Two upright posts carry the instrument head behind an operator's desk, in a dry laboratory. We need 24 a year, and one part must serve left and right.

Datum: the centre of the foot, on the desk's rear rail. Heights are in mm.

- Top at 755, under a flat lid.
- Neighbours at the sides touch faces 15 from the axis.
- Foot bracket: on the face toward the other post, two M6 screws at 22 and 46.
- Cross rails, 30 square, butt on that same face at 510 and 740. Side rails, 30 square, butt on the front face at 525 and 725. An M8 screw through the post enters each rail's end.
- Cover sheets take M4 screws on the centreline: rear face at 570 and 690; on the left post also rear face at 90 and 450, and left face at 110 and 430.

Loads per post: 125 N down, 95 N up, and a 50 N sideways push at 740.

The neighbours fix a 30 mm square, 755 mm long; what remains open is the section. I take slotted 6063-T6 profile, sawn to length. At 24 a year it needs no welding, and a nut slid into a slot takes the foot bracket's two M6 screws without drilling.

Each face has a slot 8 mm wide at the mouth and 8 mm deep. The sideways push gives 50 N × 740 mm = 37 N·m at the foot. The section modulus is about 2,670 mm³, so the stress is 14 MPa, far below yield.

Four Ø9 holes pass right through for the rails' M8 screws. The crossing pairs lie 15 mm apart in height, so the screws miss each other by 7 mm.

The M4 holes are tapped through the slot floors into the Ø6.8 core hole, which gives 3.6 mm of thread, enough for sheet covers. Both posts get every hole. The left-face pair and the lower two at the rear go unused on the right post, and there is only one part to stock.

The bare profile with its core hole could take neither the rails nor the cover sheets, so the program draws all ten holes. Ø9 goes right through from side to side at 510 and 740, and from front to rear at 525 and 725. The M4 holes are drawn at their tapping size, Ø3.3 into the core hole, in the rear face at 90, 450, 570 and 690 and in the left face at 110 and 430.

CAD program (CadQuery, mm):

```python
"""Head post."""

import cadquery as cq

DESK_H = 930
SLIM = 30  # slotted aluminium profiles
HEAD_Z = (1425, 1685)
SLOT_DEPTH = 8
CROSS_RAIL_ZS, SIDE_RAIL_ZS = (510, 740), (525, 725)  # the rails' M8 screws, above the foot
REAR_COVER_ZS, LEFT_COVER_ZS = (90, 450, 570, 690), (110, 430)  # the cover sheets' M4 screws
M8_CLEARANCE, M4_TAP_DRILL = 9, 3.3

size, length = SLIM, HEAD_Z[1] - DESK_H
face, floor = size / 2, size / 2 - SLOT_DEPTH

slot = (
    cq.Workplane("XY")
    .polyline([(face, -4), (face, 4), (face - 2, 4), (face - 2, 8), (face - 4, 8), (floor, 4), (floor, -4), (face - 4, -8), (face - 2, -8), (face - 2, -4)])
    .close()
    .extrude(length)
)

part = (
    cq.Workplane("XY")
    .rect(size, size)
    .extrude(length)
    .edges("|Z")
    .fillet(2)
    .faces(">Z")
    .workplane()
    .hole(2 * 3.4)
)
for angle in (0, 90, 180, 270):
    part = part.cut(slot.rotate((0, 0, 0), (0, 0, 1), angle))

# Right through, from side to side and from front to rear
for plane, heights in (("YZ", CROSS_RAIL_ZS), ("XZ", SIDE_RAIL_ZS)):
    holes = cq.Workplane(plane).pushPoints([(0, z) for z in heights]).circle(M8_CLEARANCE / 2).extrude(size, both=True)
    part = part.cut(holes)

# Tapped M4, from the rear face (+y) and the left face (-x) into the core hole
for plane, heights in (("XZ", REAR_COVER_ZS), ("YZ", LEFT_COVER_ZS)):
    holes = cq.Workplane(plane).pushPoints([(0, z) for z in heights]).circle(M4_TAP_DRILL / 2).extrude(-face)
    part = part.cut(holes)

result = part
```
